Users of a vacuum gauge slide this strip aside by thumbnail to reach three adjusters, and a second one fills the housing's other side and stays put. From the middle of a 96 mm high housing, the 3 mm adjuster holes are at +41.5, +34 and −34 mm; the strip runs in an open-ended channel 15.2 mm wide at its floor, with flanks leaning in at 38° and the housing's side 2 mm above the floor. The housing's two halves meet along the channel's middle and close round the strip. The floor is 1.4 mm thick and has a slot 3.6 mm wide and 33.2 mm long (3.6 mm long on the fixed side) and openings 8.6 mm across by 3 mm at 0 and ±15 mm (only 0 on the fixed side). A clamp fills the space from 64 mm below the middle; 10,000 strips are needed a year, for use at 10 to 50 °C.

One moulding in PC-ABS serves both sides, because the channel's slot decides whether it slides. It is 95 mm long, so it covers all the holes when shut. Moved 15 mm it just bares them, and its lower end stops 1.5 mm short of the clamp.

The section is a dovetail 14.85 mm wide and 1.3 mm thick, below the housing's side. A 3.2 mm square stud meets the slot's ends. It is 2.2 mm high, so it reaches right through the floor, and is cored so that the face doesn't sink.

A ridge 0.7 mm high clicks into the openings. To leave one it must lift about 0.55 mm, so the middle 30 mm is eased by 0.45 mm on each flank and bows outward as a leaf spring. The strain is about 12 × 0.55 × 1.3 / 30² = 1%, low enough for occasional use.

Thumbnail grooves and arrows, 0.25 mm deep, show where to push.

CAD program (build123d, mm):

```python
"""Side cover. A dovetail strip, its back on z = 0. On the sliding side, x runs up from the housing's middle. The middle is eased off the flanks, as a leaf spring behind the ridge."""

from build123d import *

RIB = 1
INNER_DRAFT = 1
PLAY = 0.1
DOVETAIL = 38
COVER_L = 95
COVER_W = 14.85
COVER_T = 1.3
STUD_W, STUD_H, STUD_CORE = 3.2, 2.2, 1.2
RIDGE_W = 3.2
RIDGE_H = 0.7
RIDGE_L = 8
SPRING_L, SPRING_RELIEF = 30, 0.45
NAIL_Z, NAIL_W, MARK_W, MARK_DEPTH, ARROW_BASE, ARROW_BAR, ARROW_TIP = 21, 1.5, 9, 0.25, 19, 16.5, 13
DOTS, DOT_D = (36.5, 32.5, -25), 1.6

with BuildPart() as cover:
    for start, length, relief in ((-COVER_L / 2, COVER_L, SPRING_RELIEF),
                                  (SPRING_L / 2, (COVER_L - SPRING_L) / 2, 0), (-COVER_L / 2, (COVER_L - SPRING_L) / 2, 0)):
        with BuildSketch(Plane.YZ.offset(start)):
            Trapezoid(COVER_W - 2 * relief, COVER_T, 90 - DOVETAIL, align=(Align.CENTER, Align.MIN))
        extrude(amount=length)
    ends = cover.faces().sort_by(Axis.Z)[-1].edges().sort_by(Axis.X)
    fillet([ends[0], ends[-1]], 1)
    with BuildSketch(Plane.XY.offset(COVER_T)):  # thumbnail grooves, barred arrows and a dimple for each trimmer
        with Locations((NAIL_Z, 0)):
            Rectangle(NAIL_W, MARK_W)
        Polygon((ARROW_TIP, 0), (ARROW_BASE, -MARK_W / 2), (ARROW_BASE, MARK_W / 2), align=None)
        with Locations((ARROW_BAR, 0)):
            Rectangle(RIB, MARK_W, mode=Mode.SUBTRACT)
        mirror(about=Plane.YZ)
        with Locations([(x, 0) for x in DOTS]):
            Circle(DOT_D / 2)
    extrude(amount=-MARK_DEPTH, mode=Mode.SUBTRACT)
    with BuildSketch(Plane.XZ):  # the ridge clicks in when shut, and at each end of the travel
        with BuildLine():
            crest = ThreePointArc((-RIDGE_W / 2, 0), (0, -RIDGE_H), (RIDGE_W / 2, 0))
            Line(crest @ 0, crest @ 1)
        make_face()
    extrude(amount=RIDGE_L / 2, both=True)
    with BuildSketch():  # stop stud
        Rectangle(STUD_W, STUD_W)
    extrude(amount=-STUD_H, taper=INNER_DRAFT)
    with BuildSketch(Plane.XY.offset(-STUD_H)):  # cored, so that the face doesn't sink
        Circle(STUD_CORE / 2)
    extrude(amount=STUD_H + 2 * PLAY, taper=INNER_DRAFT, mode=Mode.SUBTRACT)

result = cover.part
```
